The steel handle of a clamp lever needs a comfortable, visible covering for oily hands that pull with up to 150 N. The handle is a bar 10 mm thick and 11.5 mm high, to be covered from 48.5 mm to its end at 101.5 mm, measured from the lever's pivot; its end corners are rounded to 4.5 mm. Two 2 mm holes run through its height at 65 and 90 mm. When the lever is folded, a steel plate lies 2 mm behind the handle, and the covering must not touch it, or the lever won't close fully. It should never slide off. 1,500 a year.

With 2 mm behind the handle, the wall can only be thin: 1.4 mm leaves 0.6 mm to the plate. Soft PVC gives a good hold at that thickness, takes colour and tolerates oil.

A pushed-on sleeve this thin would creep off when oily. I mould it directly over the lever, and the plastic runs through the two 2 mm holes and ties both sides together. Nothing needs gluing.

The mould parts at the handle's mid-height, so the outside is drafted 1° each way from there. The long edges and the end are rounded to 3 mm for the hand, and the end corners follow the steel at 5.9 mm, which keeps the wall even round them. The inner end is left square, where the mould shuts off on the steel.

CAD program (OpenSCAD, mm):

```openscad
// Grip.

$fn = 96;

BREAK = 0.5;
LEVER_H = 11.5;
LEVER_FRONT = -19.5;
LEVER_L = 101.5;
HANDLE_X = 44;
HANDLE_T = 10;
HANDLE_R = 4.5;
GRIP_X = 48.5;
GRIP_WALL = 1.4;
GRIP_R = 3;
GRIP_DRAFT = 1;
GRIP_KEYS = [for (x = [65, 90]) [x, LEVER_FRONT + HANDLE_T / 2]];  // holes that the grip fills
GRIP_KEY_D = 2;
eps = 0.01;

module handle_outline() {
    hull() {
        translate([HANDLE_X, LEVER_FRONT])
            square([eps, HANDLE_T]);
        for (y = [LEVER_FRONT + HANDLE_R, LEVER_FRONT + HANDLE_T - HANDLE_R])
            translate([LEVER_L - HANDLE_R, y])
                circle(HANDLE_R);
    }
}

// The lever's handle, with broken edges and the key holes
module handle() {
    difference() {
        hull() {
            linear_extrude(LEVER_H - 2 * BREAK, center = true)
                handle_outline();
            linear_extrude(LEVER_H, center = true)
                offset(delta = -BREAK)
                    handle_outline();
        }
        for (p = GRIP_KEYS)
            translate(p)
                cylinder(d = GRIP_KEY_D, h = LEVER_H + 2 * eps, center = true);
    }
}

// Round corner of the grip: drafted both ways from the middle plane, rounded at top and bottom
module grip_corner(r, h) {
    arc_z = h - GRIP_R;
    arc_x = r - arc_z * tan(GRIP_DRAFT) - GRIP_R / cos(GRIP_DRAFT);
    steps = 24;
    rotate_extrude()
        for (m = [0, 1])
            mirror([0, m])
                polygon(concat(
                    [[0, 0], [r, 0]],
                    [for (i = [0 : steps])
                        let (a = GRIP_DRAFT + (90 - GRIP_DRAFT) * i / steps)
                        [arc_x + GRIP_R * cos(a), arc_z + GRIP_R * sin(a)]],
                    [[0, h]]
                ));
}

// The grip's outside, drafted from its middle plane.
module grip_form() {
    r = HANDLE_R + GRIP_WALL;
    h = LEVER_H / 2 + GRIP_WALL;
    cut_h = h + 1;
    cut_x = GRIP_X + cut_h * tan(GRIP_DRAFT);
    far_x = LEVER_L + GRIP_WALL + 1;
    intersection() {
        hull()
            for (x = [GRIP_X, LEVER_L - HANDLE_R],
                 y = [LEVER_FRONT + HANDLE_R, LEVER_FRONT + HANDLE_T - HANDLE_R])
                translate([x, y, 0])
                    grip_corner(r, h);
        // the open end has draft too, but keeps its sharp edges
        translate([0, LEVER_FRONT + HANDLE_T / 2, 0])
            rotate([90, 0, 0])
                linear_extrude(2 * HANDLE_T, center = true)
                    polygon([[GRIP_X, 0], [cut_x, -cut_h], [far_x, -cut_h],
                             [far_x, cut_h], [cut_x, cut_h]]);
    }
}

difference() {
    grip_form();
    handle();
}
```
